Two ring-shaped electromagnets face each other in a vacuum pump and pull a steel disc on the rotor up or down between them. I need the part that keeps the magnets apart.

Both have flat steel yokes, 90 mm across, with four M4 screws on an 81 mm circle running through the whole set. The disc is 70 mm across and 5 mm thick, and turns at 50,000 rpm. It should float with 0.5 mm to each yoke. If power fails it can drop or rise 0.15 mm and move 0.15 mm sideways, and must touch nothing.

Either magnet pulls with up to 78 N for a moment. Its flux should go through the disc and not stray into the other magnet's yoke. Wires pass outside the set, in a recess 102 mm across.

Pressure is about 0.1 mbar, and bakes reach 80 °C. Plan for 400 a year.

The magnets' pull depends on the gap, so height is the size that counts: 5 mm of disc and twice 0.5 mm make 6 mm. The height is held within 0.02 mm. A landed disc then still has about 0.35 mm to the nearer yoke.

I make it a closed ring, which supports the yokes all round. Its bore is 72 mm, so the disc has 1 mm at its rim and 0.85 mm after moving sideways, if the ring sits true. Only the screws centre it, and with 0.25 mm of play round them it can sit that far off, which leaves about 0.6 mm. That is still clear. Outside it is 90 mm, flush with the yokes, and leaves the wires their room.

Four 4.5 mm holes pass the screws. They run down the middle of the 9 mm wide ring, with 2.25 mm of metal on each side.

Magnetic steel here would join the two yokes into one magnetic circuit. 6061 is not magnetic and keeps them apart. The pull hardly loads it: 78 N on some 2,200 mm² is 0.04 MPa. The ring is turned, then drilled.

The part in OpenSCAD (millimetres):

```openscad
// Yoke spacer.

$fn = 96;

THRUST_GAP = 0.5;
YOKE_D = 90;
YOKE_CIRCLE = 81;
THRUST_T = 5;
THRUST_ROOM_D = 72;
YOKE_SPACING = THRUST_T + 2 * THRUST_GAP;
CLEAR_4 = 4.5;  // clearance hole for an M4 screw
eps = 0.01;

// Plain ring.
module band(outside, bore, low, high) {
    translate([0, 0, low])
        linear_extrude(high - low)
            difference() {
                circle(d = outside, $fn = 180);
                circle(d = bore, $fn = 180);
            }
}

// Four screws on a circle, between the axes.
module four_screws(circle_d) {
    for (angle = [45 : 90 : 315])
        rotate([0, 0, angle])
            translate([circle_d / 2, 0, 0])
                children();
}

difference() {
    band(YOKE_D, THRUST_ROOM_D, 0, YOKE_SPACING);
    four_screws(YOKE_CIRCLE)
        translate([0, 0, -eps])
            cylinder(d = CLEAR_4, h = YOKE_SPACING + 2 * eps);
}
```
